A disc is pushed onto this nose by a robot, and the nose centres it by its bore in a lathe chuck. It is exchanged when the bore changes.

Interfaces, heights from the chuck's front face:
- Slide behind it: shoulder at 24.5 mm, 16.000 mm seat down to 19 mm, then M12 × 1.25 thread down to 10 mm. The slide springs back up to 4 mm under 96 to 144 N.
- Disc: bore 25 H9, weight 4 kg, rear edge ending between 30 and 32 mm. No play is allowed between bore and nose.
- The disc's rest plane is at 46 mm; the nose must stay behind it.
- Grease for the mechanism behind is fed through the nose daily, by a 4 × 5 mm drive-in nipple that must not touch the disc.

Fitting is by hexagon key from the front. Need: 120 a year, plus spares.

Since an H9 bore varies by 0.052 mm, a cylinder would leave play. The nose is a taper, from 27 mm at height 28 to 23 mm close to its end at 37.5. With the slide forward, a 25 mm bore meets it at about 32.7 mm, so every disc pushes the slide back a little and seats under spring force. The half angle of 12° is steep enough for a greasy bore to come off freely.

A 15.994 mm spigot centres the nose, and the thread only pulls it onto its shoulder. A runout groove separates the two.

It is turned from 16MnCr5 and case-hardened ahead of the thread: hard where discs rub, tough where it is screwed. Spigot and taper are ground in one holding.

The 5 mm hexagon socket also gives access to the grease nipple, which sits below its floor, clear of the disc. A 3 mm hole leads the grease out behind.

CAD program (build123d, mm):

```python
"""Pilot nose."""

from math import radians, tan
from build123d import *

BREAK = 0.5  # lead-in chamfer
LAP = 0.006  # off the spigot, which is lapped to the slide's seat, on the diameter
SLIDER_Z = 24.5
NOSE_R, NOSE_TOP_R, NOSE_TAPER_Z, NOSE_Z, NOSE_KEY, NOSE_KEY_DEPTH = 13.5, 11, 28, 37.5, 5, 5
NOSE_SPIGOT_R, NOSE_SPIGOT_Z, NOSE_THREAD, NOSE_PITCH, NOSE_END = 8, 19.5, 12, 1.25, 10.2
GREASE_D = 3
FLUSH_D = 4
FLUSH_HOLE = 6
NOSE_NIPPLE_Z = NOSE_Z - NOSE_KEY_DEPTH - 1


def outline(plane, corners, chamfers=None, fillets=None):
    """A sketch through the corners; chamfers and fillets map a corner's number to its size."""
    with BuildSketch() as sketch:
        Polygon(*corners, align=None)
        for sizes, cut in ((chamfers, chamfer), (fillets, fillet)):
            for k, size in (sizes or {}).items():
                cut(sketch.vertices().sort_by_distance((*corners[k], 0))[0], size)
    return plane * sketch.sketch


def turned(corners, chamfers=None, fillets=None):
    """The half section of a turned piece, corners as (r, z)."""
    return outline(Plane.XZ, corners, chamfers, fillets)


def broken(*corners):
    return dict.fromkeys(corners, BREAK)


def drilled(d, depth):
    """A blind hole down from z = 0, with the drill's point."""
    with BuildPart() as hole:
        revolve(turned([(0, 0), (d / 2, 0), (d / 2, -depth), (0, -depth - d / 2 / tan(radians(70)))]))
    return hole.part


def grease_way(d, depth):
    """The seat of a flush nipple down from z = 0, and the hole behind it."""
    with BuildPart() as hole:
        add(drilled(FLUSH_D, FLUSH_HOLE))
        add(drilled(d, depth))
    return hole.part


def relief(d, pitch):
    """Radius and width of the groove in which an outside thread runs out."""
    return round(d / 2 - 0.75 * pitch, 1), round(1.6 * pitch, 1) if pitch < 1 else max(2, round(1.6 * pitch * 2) / 2)


with BuildPart() as nose:
    spigot, (neck, width) = NOSE_SPIGOT_R - LAP / 2, relief(NOSE_THREAD, NOSE_PITCH)
    revolve(turned([(0, NOSE_END), (NOSE_THREAD / 2, NOSE_END), (NOSE_THREAD / 2, NOSE_SPIGOT_Z - width), (neck, NOSE_SPIGOT_Z - width), (neck, NOSE_SPIGOT_Z), (spigot, NOSE_SPIGOT_Z),
                    (spigot, SLIDER_Z), (NOSE_R, SLIDER_Z), (NOSE_R, NOSE_TAPER_Z), (NOSE_TOP_R + BREAK, NOSE_Z), (0, NOSE_Z)], {1: 0.9, **broken(5, 9)}, broken(6)))
    with BuildSketch(Plane.XY.offset(NOSE_Z)):
        RegularPolygon(NOSE_KEY / 2, 6, major_radius=False)
    extrude(amount=-NOSE_KEY_DEPTH, mode=Mode.SUBTRACT)
    with Locations((0, 0, NOSE_Z)):
        add(drilled(NOSE_KEY + 0.1, NOSE_Z - NOSE_NIPPLE_Z), mode=Mode.SUBTRACT)
    with Locations((0, 0, NOSE_NIPPLE_Z)):
        add(grease_way(GREASE_D, NOSE_Z), mode=Mode.SUBTRACT)

result = nose.part
```
